This cross-wall closes the front end of the battery bay in a small mapping drone and backs up the motor mount. Sizes are from the centreline and the wing's reference plane.

- Shell inside: 81 mm wide, 24.3 mm above, 68.4 mm below, rounded. Its crown is open over the middle 50 mm, under a screwed cover.
- Two 2 mm side frames arrive from behind. Their 16 mm tabs are centred 30.1 mm out and 10.4 mm below, tops leaning in 3 degrees.
- A shelf 28 × 2 mm, top face 3 mm above, passes through with a speed controller 24 × 10 mm lying on it.
- Two motor bearers press on the front face 20 mm below, from 32 to 40 mm out, with up to 44 N each in a nose-first landing.
- The 28 mm motor must pass through for service, its axis 41.5 mm below. Its cable exit, 11 mm wide, reaches 19.5 mm above that axis.
- An 8 mm screw block is bonded to the front face at the crown.
- 200 a year.

The wall is a flat plate with several slots, so I cut it from 2 mm plywood on the laser. Its edge follows the shell with a 0.18 mm glue line at the front face. The edge is cut square and the shell widens to the rear, so the line grows to about 0.4 mm at the rear face. Across the 50 mm opening in the crown the edge stays free.

The motor sets the largest opening, 44 × 50 mm, from 6 to 56 mm below the reference plane. The motor's underside passes at 55.5 mm, which leaves 0.5 mm, and 12 mm of plate remains underneath. The shelf and the speed controller share one slot 28.2 mm wide and 15 mm high, with almost 3 mm of air over the controller. A 6.9 mm web separates the two openings. Above the slot 8 mm of plate is left, enough to bond the screw block.

The side frames' slots are 0.2 mm larger than the tabs and lean with them. The bearers press close to the bonded edge, so their load goes into the shell with little bending. The bearers end flush without tabs, so the plate has no slots behind them. A slot of 3.2 × 2.2 mm there would stay empty and take 3.2 mm out of the 8 mm on which each bearer presses.

The model, in build123d:

```python
"""Front bulkhead."""

from math import hypot
from build123d import *

PLY = 2  # frames and trays
LAMINATE = 2
PLAY = 0.2  # of a tab in its slot
BULKHEAD_BOND = 0.18
WALL = 1
LEFT = 1
RIGHT = -1
SIDES = (LEFT, RIGHT)
FUSELAGE = [
    (0, 1.3, 125, 2, -52, -110, 0.3, 0.06),
    (40, 7.9, 113, 2, -52, -111, 0.16, 0.06),
    (80, 14.5, 86, 2, -52, -104, 0.12, 0.06),
    (120, 21.1, 49, 2, -51, -92, 0.2, 0.08),
    (160, 27.7, 28.5, 1, -46, -81, 0.48, 0.18),
    (200, 35.8, 28, 0, -33, -75, 0.54, 0.4),
    (240, 42, 29, -2, -22, -73, 0.55, 0.53),
    (290, 45.5, 30, -3, -14, -73, 0.55, 0.6),
    (350, 46, 30, -3, -13, -73, 0.55, 0.62),
    (400, 44, 28, -6, -15, -72, 0.52, 0.61),
    (440, 40.5, 24, -12, -18, -68, 0.48, 0.57),
    (480, 34, 16, -17, -20, -58, 0.44, 0.48),
    (505, 27.5, 8, -19, -20.5, -48.5, 0.42, 0.42),
    (519, 22.5, 2.5, -19.5, -20.5, -42.5, 0.41, 0.41),
]
HATCH_FRONT = 428
WING_PLATE_Y = 3
TAB = 16
FRAME_TAB_Y = -12
SHELF_WIDTH = 28
DIHEDRAL = 3
ROOT = 32.5
FRAME_X = ROOT - LAMINATE - PLY
ESC = (24, 45, 10)


def fuselage_row(z):
    """The fuselage's sizes at any z, on fair curves through its rows."""
    steps = [b[0] - a[0] for a, b in zip(FUSELAGE, FUSELAGE[1:])]
    rates = [[(v - u) / h for u, v in zip(a, b)] for a, b, h in zip(FUSELAGE, FUSELAGE[1:], steps)]
    slopes = [rates[0], *([2 * p * q / (p + q) if p * q > 0 else 0 for p, q in zip(a, b)] for a, b in zip(rates, rates[1:])), rates[-1]]
    k = sum(z > row[0] for row in FUSELAGE[1:-1])
    h = steps[k]
    t = (z - FUSELAGE[k][0]) / h
    return [(1 + 2 * t) * (1 - t) ** 2 * a + t * (1 - t) ** 2 * h * p + t * t * (3 - 2 * t) * b + t * t * (t - 1) * h * q
            for a, b, p, q in zip(FUSELAGE[k], FUSELAGE[k + 1], slopes[k], slopes[k + 1])]


def half_section(z, out):
    """Five edges from deck to keel, out from the shell's inner face: two conics, the flat side, two conics."""
    _, half, top, high, low, bottom, deck, keel = fuselage_row(z)
    top -= (WALL - out) * (hypot(1, fuselage_row(z + 1)[2] - top) - 1)  # keeps the shell's wall thickness where its top slopes
    quarters = []
    for start, end, full, way in ((high, top - WALL, deck, 1), (low, bottom + WALL, keel, -1)):
        wide, flank = half - WALL, (full ** 6 + 0.35 ** 6) ** (1 / 6)
        side, corner = Vector(wide, start, z), Vector(wide, start + flank * (end - start), z)
        knee, crown = Vector(full * wide, end, z), Vector(0, end, z)
        chine = corner + (knee - corner) * (flank / (flank + full))
        n0, n1, n2 = Vector(1, 0, 0), Vector(abs(knee.Y - corner.Y), way * (wide - knee.X), 0).normalized(), Vector(0, way, 0)
        quarters.append([side + n0 * out, corner + (n0 + n1) * (out / (1 + n0.dot(n1))), chine + n1 * out,
                         knee + (n1 + n2) * (out / (1 + n1.dot(n2))), crown + n2 * out])
    a, b = quarters[0][::-1], quarters[1]
    return [Edge.make_bezier(*a[:3]), Edge.make_bezier(*a[2:]), Edge.make_line(a[-1], b[0]), Edge.make_bezier(*b[:3]), Edge.make_bezier(*b[2:])]


def wing_place(side):
    return Rot(0, 0, side * DIHEDRAL)


def inside_section(z):
    edges = [edge.moved(Pos(0, 0, -z)) for edge in half_section(z, -BULKHEAD_BOND)]
    with BuildSketch() as section:
        make_face([*edges, *(edge.mirror(Plane.YZ) for edge in edges)])
    return section.sketch


with BuildPart() as bulkhead:
    with BuildSketch():
        add(inside_section(HATCH_FRONT + PLY))
        with Locations(*(wing_place(side) * Pos(side * (FRAME_X + PLY / 2), FRAME_TAB_Y) for side in SIDES)):
            Rectangle(PLY + PLAY, TAB + PLAY, mode=Mode.SUBTRACT)
        with Locations((0, WING_PLATE_Y - PLY - PLAY / 2)):
            Rectangle(SHELF_WIDTH + PLAY, PLY + ESC[2] + 3, align=(Align.CENTER, Align.MIN), mode=Mode.SUBTRACT)
        with Locations((0, -31)):
            RectangleRounded(44, 50, 12, mode=Mode.SUBTRACT)  # the motor goes in and out here
    extrude(amount=PLY)

result = bulkhead.part
```
